Side arms on a container carrier's frame hold the guides that centre a box. Each arm has two of these upright ribs.

- Datum: x from the vehicle's centre plane, z from the ground.
- Inner end: girder web's face at x 381, between flanges with inner faces at z 1,165 and 1,525; the flanges end at x 500.
- Top: a plate with its underside at z 1,525 runs from x 500 to the tip.
- Tip: an end plate with its inner face at x 1,470 reaches from z 1,310 to 1,525.
- Below: a 10 mm plate will close the arm along this part's lower edge. Equipment cabinets up to z 1,170 start at x 510.
- Load: one corner of a 32.5 t box landing on a guide, 80 kN at up to x 1,395, shared by two ribs.
- All welded, outdoors in salt air.
- 1,600 a year.

Bending grows toward the girder, so the rib tapers. It is 328 deep at the flange's edge and 205 at the tip. At the girder the load gives 80 kN x 0.895 m = 72 kN·m. Along the arm, the top and bottom plates take the bending as a pair of forces, which would reach about 210 kN here, 343 apart. But the bottom plate ends at x 510, 22 mm above the lower flange and not joined to it, so at the girder the ribs must take its share. Even without the top plate's help, two sections of 10 x 328 have a modulus of 359 cm³, and 72 kN·m stresses them to 200 MPa.

The ribs also carry the shear: 80 kN over two sections of 10 x 328 is 12 MPa. S355 yields at 355 MPa, so 10 mm is enough. It is laser cut flat.

The root goes in between the flanges to the girder's web, so the load enters all three plates. Two corners are cut back 20 mm to clear the girder's seams. The lower edge slopes up to x 1,290 and then runs level, so the closing plate needs one bend there. It stays above the cabinets.

The model, in CadQuery:

```python
"""Outrigger web. X runs outward and Y up; the origin is at the vehicle's x 1,480 and z 1,545."""

import cadquery as cq

HALF_WIDTH = 1480
DECK, BELLY = 1545, 1145  # top and bottom of the spine
GIRDER_X, FLANGE_W, FLANGE_T, WEB_T = 375, 250, 20, 12
SPINE = GIRDER_X + FLANGE_W / 2
WEB_OUT = GIRDER_X + WEB_T / 2
RIB_T = 10
OUTRIGGER_ROOT_Z, OUTRIGGER_TIP_Z, OUTRIGGER_KNEE, SOLE_T = 1197, 1310, 1290, 10

TIP_DEPTH = DECK - OUTRIGGER_TIP_Z
SOLE_LINE = ((SPINE + 10 - HALF_WIDTH, OUTRIGGER_ROOT_Z - DECK), (OUTRIGGER_KNEE - HALF_WIDTH, SOLE_T - TIP_DEPTH), (-RIB_T, SOLE_T - TIP_DEPTH))

root, floor = WEB_OUT - HALF_WIDTH, BELLY + FLANGE_T - DECK
web = (
    cq.Workplane("XY")
    .polyline([(root, floor + 20), (root + 20, floor), (SPINE - HALF_WIDTH, floor), (SPINE - HALF_WIDTH, SOLE_LINE[0][1]), *SOLE_LINE,
               (-RIB_T, -FLANGE_T), (root + 20, -FLANGE_T), (root, -FLANGE_T - 20)])
    .close()
    .extrude(RIB_T / 2, both=True)
)

result = web
```
